Operators open the front door of a wide placing module by this part, several times a shift and from wherever they stand along the door.

- The door's face is flat over a width of 625 mm. Heights below are from its lower edge.
- A window pane begins at 84 mm.
- Tape feeders stand close in front of the door, with their tops 4 mm below its lower edge. Fingers must fit between them and the part.
- The door hangs from a level axis at 233 mm and is swung out and up by 72°. Lifting it takes less than 10 N at the part (estimate).
- Up to 80 mm in front of the door is free.
- It is touched with bare hands and wiped with cleaning agents, indoors.
- 1,200 are needed a year.

To be reached from anywhere along the door, the pull is a bar, 567 mm long. One section serves its whole length, so I extrude it in 6063 and saw it off.

The hand pinches it from above and below. The section is 31 mm high, with a lower ledge 11 mm deep for the fingers and an upper one 9 mm deep for the thumb. A groove 6 mm high runs between them, and the wall behind it is 3 mm.

Its height on the door comes from the room for fingers. The lower ledge is 20 mm above the door's edge, so 24 mm are left over the feeders. The top is at 51 mm, which leaves the thumb 33 mm below the pane.

The back is flat: 567 x 31 = 17,600 mm² for bonding tape, ample for a pull of 10 N. The front corners are rounded to 2 mm, since bare hands hold them. Hands meet the ends too, and the saw leaves those sharp: their edges are chamfered by 0.5 mm before the bar is bonded on. The two that lie against the door are only deburred, so the back keeps its full length for the tape.

The part in CadQuery (millimetres):

```python
"""Wide door pull. Heights (z) are from the floor, where the door's lower edge is at 925; y = 0 is the door's face, and -Y points to the operator."""

import cadquery as cq

WIDE = 650
MODULE_GAP = 5
DOOR_PULL_Z = (945, 976)
PULL_INSET = 39


def skin_half(size):
    return (size - MODULE_GAP) / 2


size = WIDE
low, top = DOOR_PULL_Z

result = (
    cq.Workplane("YZ")
    .polyline([
        (0, low),
        (0, top),
        (-9, top),
        (-9, top - 10),
        (-3, top - 10),
        (-3, low + 15),
        (-11, low + 15),
        (-11, low),
    ])
    .close()
    .extrude(skin_half(size) - PULL_INSET, both=True)
    # The front corners of both lips
    .edges("|X")
    .filter(lambda e: e.Center().y < -8)
    .fillet(2)
    # The edges of the sawn ends, but for the two against the door
    .faces("|X")
    .edges()
    .filter(lambda e: e.Center().y < -1)
    .chamfer(0.5)
)
```
